The barrel is the pressure tube of a small double-acting air cylinder. Four stand side by side, clamped between two common blocks, and 800 are needed a year.

Requirements:
- A piston with U-cups for a 16 mm bore and a 15.94 mm guide ring runs in it at 500 mm/s.
- Each end fits over a spigot 15.95 mm across and 3.4 long. The spigot's O-ring lies 1.1 to 2.6 mm from the barrel's end and measures up to 16.6 mm across before it enters.
- The flanges that the ends bear on are 145.4 mm apart. Four tie rods clamp the four barrels of a unit between the blocks, with 1.2 kN a rod. A rubber seal behind each flange takes up differences in length: it stays tight behind a barrel up to 0.18 mm shorter than the longest, and clamps that one with 60 N.
- The ends enter 17.6 mm seats on a pitch of 18.5 mm.
- A magnetic switch outside must sense a magnet in the piston.
- Air to 10 bar, surroundings to 100 °C.

Drawn 304 tube of 11/16 inch, 17.46 mm, enters the 17.6 mm seat as bought, and it does not shield the magnet. The bore is reamed right through in one pass to 16 H8 and polished for the cups.

The wall left is 0.73 mm. At 10 bar its hoop stress is 1 x 16 / (2 x 0.73) = 11 MPa, so pressure does not set it. The ends carry more. Each mouth opens to 16.8 mm over 1.1 mm of length, so that the 16.6 mm O-ring enters without being cut. This leaves a rim of 17.8 mm². Shared evenly, the rods' load is 1.2 kN a barrel and gives 68 MPa. At worst two diagonally opposite barrels carry it all, and 2.4 kN gives 135 MPa, still below the 205 MPa at which annealed 304 may yield.

The cone ends where the O-ring's place begins, so the seal runs on the true bore. Even clamping needs equal lengths, so the four barrels of a unit are faced as a set within 0.02 mm. That evens the load only roughly: 1.2 kN shortens a barrel by 1200 x 145.4 / (193,000 x 38.4) = 0.024 mm, so 0.02 mm of length is worth 1 kN between two barrels. The seals behind the flanges keep the shorter ones tight.

The model, in build123d:

```python
"""Barrel."""

from build123d import *

BORE = 16
GAP = 137  # clear between the blocks
SEAT_DEPTH = 5
BARREL_D = 17.46
BARREL_LEAD, BARREL_LEAD_L = 0.4, 1.1  # 20 degrees; its mouth is 16.8, the thickest barrel seal 16.6
FLANGE_T = 0.8
BARREL_IN = SEAT_DEPTH - FLANGE_T
BARREL_L = GAP + 2 * BARREL_IN


def half_section(points):
    """A sketch of (diameter, z) points, to be revolved about z."""
    with BuildSketch(Plane.XZ) as section:
        Polygon(*[(d / 2, z) for d, z in points], align=None)
    return section.sketch


with BuildPart() as barrel:
    mouth = BORE + 2 * BARREL_LEAD
    revolve(half_section([(mouth, 0), (BARREL_D, 0), (BARREL_D, BARREL_L), (mouth, BARREL_L), (BORE, BARREL_L - BARREL_LEAD_L), (BORE, BARREL_LEAD_L)]), Axis.Z)

result = barrel.part
```
